Design the upper half of a 120 g toy quadcopter's body, the face that the buyer sees; 200,000 a year. From the body's centre at ground level (nose at y -72.3, tail at y 73), it meets the lower half at z 17, whose fixing seats lie at (±21.3, -62.5, 19.6) and (±20.3, 59, 15.6). Four arms, 10.5 mm wide with tops at z 20.3, turn about their 4.7 mm upright bores at (±44.6, ±53.5), from 30° off the cross axis through 120° toward the waist; the lower half's hinge posts end at z 13.7, and a landing puts 12 N on an arm 38 mm out. A power switch's stem ends at (0, 12.5, 32.6) and needs 2.6 N over 0.25 mm, a battery slides in at the tail under z 13.7, and a painted trim sits at z 25.4 on 1.8 mm pegs at (±22.3, 25), (±23.8, 48) and (±9, 69).

Appearance, four hinges and a button in one piece call for a moulding. ABS takes a glossy surface and glue for the trim, and a 1 mm wall keeps it light.

- **Top:** the middle of the crowned plate has no ribs beneath, since they would show as sinks. Its bevelled edge is not free of them: the front pair of the seam's ribs meets it 1.2 mm thick, where a glossy 1 mm wall hides about 0.6 mm, so sinks are likely there. These ribs must be thinned to 0.5 mm at the tip, with 0.25° of draft, which makes 0.6 mm at the root 14 mm higher.
- **Button:** a 10.2 mm disc on a 4.2 mm neck, cut free by a 0.8 mm slot. It lies about 0.2 mm over the switch's stem, so the shell itself is the spring.
- **Hinges:** 4.5 mm posts reach down to z 13.7 and take a screw from below. A 9 mm ring round each stops 0.15 mm above the arm, to bear its upward push.
- **Stops:** the arm meets the lower half's stops first. The ends of this half's windows stand about 0.2 mm behind them, to back them in a hard knock. A rib carries the open stop's face inward and ties it to the shoulder's roof.
- **Fixings:** the screw bosses are cored up to the roof, again against sinks.
- **Tail:** a rail over the battery has its root under the trim, which hides it. The peg holes are 2 mm.

The model, in FreeCAD:

```python
"""Top shell."""

import math
import FreeCAD as App
import Part
from FreeCAD import Vector

WALL = 1.0
DRAFT = 1.0
CORE_DRAFT = 0.7
SHUT_OFF = 3  # draft where steel shuts on steel
RIB = 0.9
SEAM_Z = 17  # where the two shells meet
BIG_PILOT = 1.35
BIG_BOSS = 3.8
NOSE_Y, TAIL_Y, SIDE_X = -72.3, 73, 29.7
WIDE_END, WAIST_START, TONGUE_END = (SIDE_X, -15), (23.6, -7), (12.9, 63)
TOP_PLAN = [(20, NOSE_Y), (SIDE_X, -59), WIDE_END, WAIST_START, TONGUE_END]
WAIST_PLAN = [(24.3, -14), (24.3, 22)]
TAIL_PLAN = [(20, 1), (SIDE_X, 31, 12), (25.9, 71, 6), (14.6, TAIL_Y)]
DECK_PLAN = [(15.5, 31), (21.5, 38.5, 5), (18.9, 64.8, 4), (8, 66.2)]
CROWN_Y, CROWN_Z, CROWN_ALONG_R, CROWN_ACROSS_R = -8, 34.3, 400, 180
BEVEL_W, BEVEL_H = 2.6, 3.8
RAMP_Y0, RAMP_Y1, RAMP_R = 46, 63.5, 45  # the tongue's end sinks into the deck
LEDGE_Z, LEDGE_BEVEL = 21.5, 1.8
SEAT_Z, SEAT_BEVEL_W, SEAT_BEVEL_H = 25.4, 1.1, 2.2
DECK_Z = 26.5
BELLY_Z = 1.5
FLOOR_Z = BELLY_Z + WALL
TRIM_PEGS = [(22.3, 25), (23.8, 48), (9, 69)]
PEG_D = 1.8
PEG_PLAY = 0.2
BUTTON_Y, BUTTON_D, BUTTON_SLOT, NECK_W, NECK_Y = 12.5, 10.2, 0.8, 4.2, 21.5
SYMBOL_D, SYMBOL_W, SYMBOL_DEPTH = 7.6, 0.6, 0.15
ROTOR_X, ROTOR_Y, ARM_ANGLE, ARM_L = 77.5, 72.5, 30, 38
FOLD = 120
SHOULDER_PLAN = [(-27, -11), (1.2, -8.9), (6.8, -4.3), (6.8, 4.3), (1.2, 8.9), (-27, 11)]
SHOULDER_Z1 = 23.5
SHOULDER_RIDGE = 4
SHOULDER_BEVEL_W, SHOULDER_BEVEL_H = 1.3, 2
WINDOW_Z0, WINDOW_Z1 = 10.6, 20.6  # the opening in which the arm swings
ARM_W = 10.5
ARM_Z0 = 13
ARM_Z1 = 20.3
PIVOT_D = 4.5
PIVOT_JOIN_Z = 13.7
END_PLAY = 0.15
ROOT_WALL_X1 = 6
THRUST_RING_D = 9
STOP_GAP, STOP_RIB_X = 0.03, 0.5  # between the arm and its stops; the free end of the rib behind the open arm's stop
SHELL_SCREWS = [(21.3, -62.5, 18), (20.3, 59, 14)]
WELL_FLOOR = 1.6
SEAM_TABS, SEAM_TAB_W, SEAM_TAB_DEPTH = [(SIDE_X, -24), (WAIST_PLAN[0][0], 2)], 2, 1.5
CASE_W = 28
CASE_H = 11
BAY_PLAY = 0.25
BAY_ROOF_Z = FLOOR_Z + CASE_H + 0.2
RAIL_Y = 66.7
CORNERS = {"front left": (1, -1), "front right": (-1, -1), "rear left": (1, 1), "rear right": (-1, 1)}
HINGE_X = ROTOR_X - ARM_L * math.cos(math.radians(ARM_ANGLE))
HINGE_Y = ROTOR_Y - ARM_L * math.sin(math.radians(ARM_ANGLE))
ARMS = [
    App.Placement(
        Vector(sx * HINGE_X, sy * HINGE_Y, 0),
        App.Rotation(Vector(0, 0, 1), sy * ARM_ANGLE if sx > 0 else 180 - sy * ARM_ANGLE),
    )
    for sx, sy in CORNERS.values()
]
FOLDS = [-sx * sy for sx, sy in CORNERS.values()]  # 1: folds anticlockwise, seen from above


def lean(height, draft=DRAFT):
    return abs(height) * math.tan(math.radians(draft))


def polar(radius, angle, x=0):
    return x + radius * math.cos(math.radians(angle)), radius * math.sin(math.radians(angle))


def both_sides(half):
    """The points of the left side, then their mirror images."""
    return [*half, *[(-x, *rest) for x, *rest in reversed(half)]]


def rectangle(x0, x1, y0, y1, *radius):
    return [(x0, y0, *radius), (x1, y0, *radius), (x1, y1, *radius), (x0, y1, *radius)]


def polygon(points):
    """A closed wire through the points."""
    points = [Vector(*point) for point in points]
    return Part.Wire([Part.makeLine(a, b) for a, b in zip(points, points[1:] + points[:1])])


def sides(corners, k):
    """The directions of the two sides that meet at corner k, and the angle between them."""
    last, point, following = (Vector(*corners[i % len(corners)][:2]) for i in (k - 1, k, k + 1))
    before, after = (point - last).normalize(), (following - point).normalize()
    return before, after, math.atan2(before.cross(after).z, before.dot(after))


def mitre(corners, k, inset):
    """Where corner k lies when every side is moved in by inset."""
    before, after, turn = sides(corners, k)
    point = Vector(*corners[k][:2]) + Vector(0, 0, 1).cross(before + after).normalize() * (inset / math.cos(turn / 2))
    return point.x, point.y


def plan(corners, z, inset=0):
    """A level outline through anticlockwise corners, every side moved in by inset."""
    ends, edges = [], []
    for k, (_, _, *rounded) in enumerate(corners):
        before, after, turn = sides(corners, k)
        corner = Vector(*mitre(corners, k, inset), z)
        radius = max(rounded[0] - math.copysign(1, turn) * inset, 0.2) if rounded else 0
        reach, bulge = radius * math.tan(abs(turn) / 2), radius / math.cos(turn / 2) - radius
        ends.append((corner - before * reach, corner + (after - before).normalize() * bulge, corner + after * reach))
    for (start, middle, end), (following, _, _) in zip(ends, ends[1:] + ends[:1]):
        if (end - start).Length > 1e-6:
            edges.append(Part.Arc(start, middle, end).toShape())
        if (following - end).Length > 1e-6:
            edges.append(Part.makeLine(end, following))
    return Part.Wire(edges)


def stack(corners, *levels):
    """A solid through one outline at several levels (z, inset)."""
    return Part.makeLoft([plan(corners, z, inset) for z, inset in levels], True, True)


def block(corners, root, tip, inset=0, draft=DRAFT):
    """An outline drawn from the height root to the height tip, narrowing by its draft."""
    return stack(corners, (root, inset), (tip, inset + lean(tip - root, draft)))


def turned(*profile):
    """A round solid about z through the points (diameter, z) of its outside."""
    outline = polygon([(0, 0, profile[0][1]), *[(d / 2, 0, z) for d, z in profile], (0, 0, profile[-1][1])])
    return Part.Face(outline).revolve(Vector(0, 0, 0), Vector(0, 0, 1), 360)


def boss(d, tip, root, draft=CORE_DRAFT):
    """A round boss or hole, d across at the height tip and wider toward the height root."""
    return turned((d, tip), (d + 2 * lean(root - tip, draft), root))


def rib(x0, x1, y0, y1, tip, root, draft=CORE_DRAFT):
    """A rib or slot of this size at the height tip, and thicker toward the height root."""
    return block(rectangle(x0, x1, y0, y1), tip, root, draft=-draft)


def pilot(d, mouth, floor):
    """The hole of a tapping screw, with its lead-in."""
    way, taper = math.copysign(1, floor - mouth), 2 * lean(floor - mouth, CORE_DRAFT)
    return turned((d + 0.5, mouth), (d + 0.05, mouth + 0.3 * way), (d + 0.05 - taper, floor))


def left_and_right(shape):
    return [shape, shape.mirror(Vector(0, 0, 0), Vector(1, 0, 0))]


def at_shoulders(shape):
    """Four copies of what is drawn for the front left shoulder."""
    mirrored = shape.mirror(Vector(0, 0, 0), Vector(0, 1, 0))
    return [(shape if fold > 0 else mirrored).transformed(place.toMatrix()) for place, fold in zip(ARMS, FOLDS)]


def crown_height(x, y):
    return CROWN_Z - x**2 / (2 * CROWN_ACROSS_R) - (y - CROWN_Y) ** 2 / (2 * CROWN_ALONG_R)


def crown(inset):
    """All that lies under the doubly curved top of the body."""
    reach, length = SIDE_X + 5, TAIL_Y + 10
    sections = []
    for y in (CROWN_Y - length, CROWN_Y, CROWN_Y + length):
        side, middle = crown_height(reach, y) - inset, crown_height(0, y) - inset
        arch = Part.BezierCurve()
        arch.setPoles([Vector(-reach, y, side), Vector(0, y, 2 * middle - side), Vector(reach, y, side)])
        points = [Vector(reach, y, side), Vector(reach, y, 0), Vector(-reach, y, 0), Vector(-reach, y, side)]
        sections.append(Part.Wire([arch.toShape(), *[Part.makeLine(a, b) for a, b in zip(points, points[1:])]]))
    return Part.makeLoft(sections, True, False, False, 8)


def top_plate(inset, low):
    """The plate over the nose, which runs out in the tongue; its bevel follows the crown."""
    corners, top = both_sides(TOP_PLAN), CROWN_Z + 1
    foot, knee, head = [], [], []
    for k, (x, y) in enumerate(corners):
        z = crown_height(x, y) - BEVEL_H - 0.3 * inset
        foot.append((*mitre(corners, k, inset - lean(SEAM_Z - low)), low))
        knee.append((*mitre(corners, k, inset + lean(z - SEAM_Z)), z))
        head.append((*mitre(corners, k, inset + lean(z - SEAM_Z) + (top - z) * BEVEL_W / BEVEL_H), top))
    plate = Part.makeLoft([polygon(ring) for ring in (foot, knee, head)], True, True)
    plate = plate.common(crown(inset))

    start = Vector(-SIDE_X, RAMP_Y0, crown_height(0, RAMP_Y0) + 0.3 - inset)
    end = Vector(-SIDE_X, RAMP_Y1, DECK_Z - 0.8 - 1.1 * inset)
    chord = end - start
    sagitta = RAMP_R - math.sqrt(RAMP_R**2 - (chord.Length / 2) ** 2)
    middle = (start + end) * 0.5 + Vector(1, 0, 0).cross(chord).normalize() * sagitta
    points = [end, Vector(-SIDE_X, end.y, top), Vector(-SIDE_X, start.y, top), start]
    outline = Part.Wire([Part.Arc(start, middle, end).toShape(), *[Part.makeLine(a, b) for a, b in zip(points, points[1:])]])
    return plate.cut(Part.Face(outline).extrude(Vector(2 * SIDE_X, 0, 0)))


def upper_block(corners, top, bevel_w, bevel_h, inset, low):
    """A drafted block above the seam with a bevel round its top."""
    knee, bevel_w = top - bevel_h - 0.4 * inset, bevel_w * (bevel_h - 0.6 * inset) / bevel_h
    return stack(corners, (low, inset - lean(SEAM_Z - low)), (knee, inset + lean(knee - SEAM_Z)), (top - inset, inset + lean(knee - SEAM_Z) + bevel_w))


def upper_shoulder(inset, low):
    fall, half = lean(12, SHOULDER_RIDGE), 12
    shoulder = upper_block(SHOULDER_PLAN, SHOULDER_Z1 + 0.1, SHOULDER_BEVEL_W * 1.3, SHOULDER_BEVEL_H * 1.3, inset, low)
    gable = [(-half, 0), (half, 0), (half, SHOULDER_Z1 - inset - fall), (0, SHOULDER_Z1 - inset), (-half, SHOULDER_Z1 - inset - fall)]
    roof = Part.Face(polygon([(-ARM_L, y, z) for y, z in gable])).extrude(Vector(2 * ARM_L, 0, 0))
    return shoulder.common(roof)


def top_body(inset):
    """The body above the seam; with an inset, the room inside it, which runs past the seam."""
    low = SEAM_Z - bool(inset)
    body = top_plate(inset, low)
    for part in (
        upper_block(both_sides(WAIST_PLAN), LEDGE_Z, LEDGE_BEVEL, LEDGE_BEVEL, inset, low),
        upper_block(both_sides(TAIL_PLAN), SEAT_Z, SEAT_BEVEL_W, SEAT_BEVEL_H, inset, low),
        block(both_sides(DECK_PLAN), LEDGE_Z, DECK_Z - inset, inset),
        at_shoulders(upper_shoulder(inset, low)),
    ):
        body = body.fuse(part).removeSplitter()
    return body


def arm_window():
    """The opening through which an arm swings, drawn through both halves. Its two ends are the arm's stops in the lower half, and back them in this one."""
    side, way = ARM_W / 2 + STOP_GAP, Vector(*polar(1, FOLD))
    near, far = (Vector(*polar(side, FOLD + 90)) + way * s for s in (10.5, 18))
    corners = [(2, -side), (10, -side), (10, far.y), (far.x, far.y), (near.x, near.y), (0, near.y)]
    widest = lean(SEAM_Z - ARM_Z0, SHUT_OFF)
    return stack(corners, *[(z, lean(z - SEAM_Z, SHUT_OFF) - widest) for z in (WINDOW_Z0, SEAM_Z, WINDOW_Z1)])


def stop_rib(root):
    """Carries the open arm's stop on inward, flush with its face, and ties it to the shoulder's floor or roof."""
    face = ARM_W / 2 + STOP_GAP + lean(SEAM_Z - ARM_Z0, SHUT_OFF)
    levels = [(z, lean(z - SEAM_Z, CORE_DRAFT), lean(z - SEAM_Z, SHUT_OFF)) for z in (SEAM_Z, root)]
    return Part.makeLoft([plan(rectangle(STOP_RIB_X - grow, ROOT_WALL_X1, -face - RIB - grow, slope - face), z) for z, grow, slope in levels], True, True)


def button_slot():
    z = crown_height(0, BUTTON_Y) - 3
    outer, inner = (
        Part.makeCylinder((BUTTON_D + grow) / 2, 4, Vector(0, BUTTON_Y, z)).fuse(
            Part.makeBox(NECK_W + grow, NECK_Y - BUTTON_Y, 4, Vector(-(NECK_W + grow) / 2, BUTTON_Y, z))
        )
        for grow in (2 * BUTTON_SLOT, 0)
    )
    return outer.cut(inner).removeSplitter()


def button_symbol():
    z = CROWN_Z - 2
    centre = Vector(0, BUTTON_Y, z)
    length = SYMBOL_D / 2 + SYMBOL_W / 2
    symbol = Part.makeCylinder(SYMBOL_D / 2 + SYMBOL_W / 2, 3, centre)
    symbol = symbol.cut(Part.makeCylinder(SYMBOL_D / 2 - SYMBOL_W / 2, 3, centre))
    symbol = symbol.cut(Part.makeBox(SYMBOL_D / 2, SYMBOL_D, 3, Vector(-SYMBOL_D / 4, BUTTON_Y - SYMBOL_D, z)))
    symbol = symbol.fuse(Part.makeBox(SYMBOL_W, length, 3, Vector(-SYMBOL_W / 2, BUTTON_Y - length, z)))
    return symbol.cut(crown(SYMBOL_DEPTH))


def top_fittings():
    """What hangs from the top shell's inside. No rib stands under the middle of the glossy plate, where it would show as a sink; the seam's ribs rise to its bevelled edge."""
    high = CROWN_Z + 1
    pivot = turned((PIVOT_D - 0.6, PIVOT_JOIN_Z), (PIVOT_D, PIVOT_JOIN_Z + 0.4), (PIVOT_D + 2 * lean(SHOULDER_Z1 - PIVOT_JOIN_Z, CORE_DRAFT), SHOULDER_Z1))
    ring = boss(THRUST_RING_D, ARM_Z1 + END_PLAY, SHOULDER_Z1).cut(boss(THRUST_RING_D - 2 * WALL, ARM_Z1 + END_PLAY, SHOULDER_Z1, -CORE_DRAFT))
    parts = [*at_shoulders(pivot), *at_shoulders(ring), *at_shoulders(stop_rib(SHOULDER_Z1))]
    screw_boss = turned((BIG_BOSS - 0.6, WELL_FLOOR), (BIG_BOSS, WELL_FLOOR + 0.3), (BIG_BOSS + 2 * lean(SEAM_Z, CORE_DRAFT), SEAM_Z))
    parts += [screw_boss.translated(Vector(*place)) for place in both_sides(SHELL_SCREWS)]
    # the rail over the battery, whose root lies under the trim
    parts.append(rib(-RIB / 2, RIB / 2, RAIL_Y, TAIL_Y, BAY_ROOF_Z, SEAT_Z))
    # ribs on edge, whose ends back the bottom shell's walls
    for x, y in SEAM_TABS:
        inside, ends = x - WALL - 0.15, (y - RIB / 2, y + RIB / 2)
        tab = rib(inside - SEAM_TAB_W, inside, *ends, SEAM_Z - SEAM_TAB_DEPTH, SEAM_Z)
        parts += left_and_right(tab.fuse(rib(inside - SEAM_TAB_W, inside + 0.5, *ends, SEAM_Z, high)))
    fittings = parts[0].fuse(parts[1:]).removeSplitter()
    below = Part.makeBox(2 * ROTOR_X, TAIL_Y - WALL / 2 - NOSE_Y, SEAM_Z - 0.5, Vector(-ROTOR_X, NOSE_Y, 0))
    return fittings.common(top_body(WALL / 2).fuse(below).removeSplitter())


def make_top_shell():
    shell = top_body(0).cut(top_body(WALL))
    shell = shell.cut(at_shoulders(arm_window()))
    shell = shell.fuse(top_fittings()).removeSplitter()
    # the lintel of the battery's bay
    half = CASE_W / 2 + BAY_PLAY + lean(BAY_ROOF_Z - FLOOR_Z, SHUT_OFF) - 0.3
    shell = shell.fuse(block(rectangle(-half, half, TAIL_Y - WALL, TAIL_Y), SEAM_Z, BAY_ROOF_Z, draft=CORE_DRAFT)).removeSplitter()
    shell = shell.cut([button_slot(), button_symbol()])
    holes = [pilot(BIG_PILOT, PIVOT_JOIN_Z, SHOULDER_Z1 - WALL).translated(place.Base) for place in ARMS]
    for (x, y, z), roof in zip(SHELL_SCREWS, (crown_height(*SHELL_SCREWS[0][:2]), SEAT_Z)):  # cored up to the roof
        hole = pilot(BIG_PILOT, z + WELL_FLOOR, roof - WALL - 0.1)
        holes += [hole.translated(Vector(*place, 0)) for place in both_sides([(x, y)])]
    depth = 2 * WALL + 0.2
    for x, y in both_sides(TRIM_PEGS):
        holes.append(Part.makeCylinder((PEG_D + PEG_PLAY) / 2, depth, Vector(x, y, SEAT_Z - depth / 2)))
    return shell.cut(holes).removeSplitter()


result = make_top_shell()
Part.show(result)
```
